The roof of a small robot's torso carries a head that turns 90° each way.

Datum: middle of the torso on the shoulder axes' plane; x sideways, y rearward, z down from the roof's upper face.
- Neck horn, on the upper face at (0, 5): 19 mm across, 8.8 mm spigot, four 2 mm screws on a 14 mm circle, turned 45° from x. The head weighs 55 g; the neck servo stalls at 0.85 N m.
- Side walls: inner faces at x ±44; upper edges at z 0.5, each with a notch 6.3 mm wide at y -6, open at the top, its floor at z 1.65; M2 screws at y 15 and 26, z 7.5.
- Back wall: inner face at y 33; M2 screws at x ±27, z 7.5.
- Front cover: its upper edge ends at y -14.6.
- The neck's lead drops through just ahead of the horn, with its 7.6 x 2.5 mm plug already on.

Indoor use; 500 a year.

Six screws enter from three sides, all 7.5 mm below the roof. One 1.5 mm sheet of 5052-H32 reaches them with four folds: a 19 mm flange at each side, which takes two screws, and two 12 mm tabs at the rear. Clinch nuts in them give M2 threads that thin sheet cannot.

The front half has no flange. There a tongue on each edge drops into the side wall's notch, whose floor keeps the roof from sinking; only the screws behind it keep the front from lifting.

The horn lies on the flat, centred by a 9 mm hole, with its four screws at 45°. A slot of 20 x 5 mm ahead of it passes the plug and leaves the lead room to swing as the head turns.

A window on each side saves mass and leaves the metal round the neck whole. The front edge stops at y -14, 0.6 mm behind the cover.

The part in build123d (millimetres):

```python
"""Top plate. x and y are the brief's, but z points up, and the roof's upper face is z = 87.5."""

import math
from build123d import *

T = 1.5  # the sheet's thickness
FOLD = 2 * T  # from a fold's outer face back to where the flat ends
CLEAR_2 = 2.2
NUT_HOLE = 3.8
EYE, EYE_BORE = 9, 9  # radius of an outline's "eye" (this part has none), and the hole for the horn's spigot
HORN_CIRCLE = 14
TORSO_X = 45.5
TAB_X = TORSO_X - T - FOLD  # where the side flanges leave the flat
TOP = 87.5
BACK = 33
TAB, TAB_HOLE = 8.5, 4.5  # a tab's flat, and the place of its nut
TONGUE = 6
TOP_TONGUE_Y = -6
TOP_FRONT, TOP_SCREWS_Y, TOP_SCREWS_X = -14, (15, 26), 27
TOP_WINDOW = [(25, -7, 2), (35, -7, 2), (35, 22, 2), (24, 22, 3), (19, 11, 4)]
NECK_Y, NECK_SLOT, NECK_SLOT_Y = 5, (20, 5), -8


def touch(point, centre, hand):
    """Where a line from the point touches the eye about that centre."""
    away = point - centre
    return centre + away.normalized().rotate(Axis.Z, hand * math.degrees(math.acos(EYE / away.length))) * EYE


def outline(corners):
    """A face through corners (x, y), (x, y, radius) or (x, y, "eye"), listed anticlockwise if it has an eye."""
    at, turns = [Vector(c[0], c[1]) for c in corners], []
    kinds = [c[2] if len(c) > 2 else 0 for c in corners]
    for k, kind in enumerate(kinds):
        here, before, after = at[k], at[k - 1], at[(k + 1) % len(at)]
        if kind == "eye":
            start, end = touch(before, here, 1), touch(after, here, -1)
            turns.append((start, here + (end - start).normalized().rotate(Axis.Z, -90) * EYE, end))
            continue
        back = ((touch(here, before, -1) if kinds[k - 1] == "eye" else before) - here).normalized()
        on = ((touch(here, after, 1) if kinds[(k + 1) % len(at)] == "eye" else after) - here).normalized()
        half = math.radians(back.get_angle(on)) / 2
        turns.append((here + back * kind / math.tan(half), here + (back + on).normalized() * kind * (1 / math.sin(half) - 1), here + on * kind / math.tan(half)) if kind else (here,))
    with BuildSketch() as sketch:
        with BuildLine():
            for last, turn in zip([turns[-1], *turns], turns):
                Line(last[-1], turn[0])
                if len(turn) > 1:
                    ThreePointArc(*turn)
        make_face()
    return sketch.sketch


def mirrored(corners):
    """The corners of a right half, followed by those of the left."""
    return [*corners, *[(-c[0], *c[1:]) for c in reversed(corners) if c[0]]]


def panel(corners, windows=(), holes=()):
    """One flat of a sheet piece: its outline less windows (lists of corners) and holes (x, y, diameter)."""
    rim, cuts = outline(corners), [outline(window) for window in windows]
    with BuildSketch() as sketch:
        add(rim)
        for cut in cuts:
            add(cut, mode=Mode.SUBTRACT)
        for x, y, d in holes:
            with Locations((x, y)):
                Circle(d / 2, mode=Mode.SUBTRACT)
    return sketch.sketch


def oblong(x, y, wide, high, radius=0):
    return [(x + i * wide / 2, y + j * high / 2, radius) for i, j in ((-1, -1), (1, -1), (1, 1), (-1, 1))]


def tab(wide, long, radius=2):
    return [(-wide / 2, 0), (wide / 2, 0), (wide / 2, long, radius), (-wide / 2, long, radius)]


def tongue(edge, tip, middle):
    """The corners of a tongue on an edge x = edge that runs toward +y."""
    first, last = middle - TONGUE / 2, middle + TONGUE / 2
    return [(edge, first), (tip, first, 0.8), (tip, last, 0.8), (edge, last)]


def horn_screws(turn=0):
    return [(HORN_CIRCLE / 2 * math.cos(math.radians(a + turn)), HORN_CIRCLE / 2 * math.sin(math.radians(a + turn))) for a in range(0, 360, 90)]


def horn_holes(x=0, y=0, turn=0):
    return [(x, y, EYE_BORE), *[(x + u, y + v, CLEAR_2) for u, v in horn_screws(turn)]]


def wall(plane, sketch, t=T):
    """Thickens a flat along its plane's z."""
    extrude(plane * sketch, t, dir=plane.z_dir)


def fold(plane, start, end, angle=90, t=T, slots=(), gaps=()):
    """Folds the edge start-end of a flat, whose metal lies on its left, toward the plane's z. Slots (middle, length) run along the fold
    and ease it; gaps go right across it. Gives the next flat's plane: origin in the middle of the fold's far edge, y leading away."""
    a, b = plane.from_local_coords(start), plane.from_local_coords(end)
    along, middle = (b - a).normalized(), (a + b) / 2
    hinge = Axis(middle + plane.z_dir * 2 * t, -along)
    cut = Plane(middle + plane.z_dir * t / 2, -along, along.cross(plane.z_dir))
    strip = lambda x, long: cut * Face(Wire.make_rect(long, t, Plane((x, 0, 0))))
    revolve(strip(0, (b - a).length), hinge, angle)
    for x, long in slots:
        revolve(strip(x, long).rotate(hinge, angle / 4), hinge, angle / 2, mode=Mode.SUBTRACT)
    for x, long in gaps:
        revolve(strip(x, long), hinge, angle, mode=Mode.SUBTRACT)
    turn = lambda v: v.rotate(Axis((0, 0, 0), -along), angle)
    return Plane(hinge.position + turn(middle - hinge.position), -along, turn(plane.z_dir))


def nut_tab(plane, start, end, holes):
    """A tab on the edge start-end with holes for clinch nuts, placed along the fold from its middle."""
    wall(fold(plane, start, end), panel(tab(math.dist(start, end), TAB), holes=[(x, TAB_HOLE, NUT_HOLE) for x in holes]))


plane, edge, rear, reach = Plane((0, 0, TOP), (-1, 0, 0), (0, 0, -1)), TORSO_X - T - 0.3, BACK - FOLD, 6
first = TOP_SCREWS_Y[0] - 4
windows = [TOP_WINDOW, [(-x, y, r) for x, y, r in TOP_WINDOW], oblong(0, NECK_SLOT_Y, *NECK_SLOT, 2)]
corners = [(edge, TOP_FRONT, 1), *tongue(edge, TORSO_X, TOP_TONGUE_Y), (edge, first - T), (TAB_X, first - T), (TAB_X, rear)]
plate = panel(mirrored(corners), windows, horn_holes(0, NECK_Y, 45))
with BuildPart() as top:
    wall(plane, plate)
    for hand in (1, -1):
        nut_tab(plane, *[(hand * TAB_X, first), (hand * TAB_X, rear)][::hand], [hand * ((rear + first) / 2 - y) for y in TOP_SCREWS_Y])
        nut_tab(plane, (hand * TOP_SCREWS_X + reach, rear), (hand * TOP_SCREWS_X - reach, rear), [0])

result = top.part
```
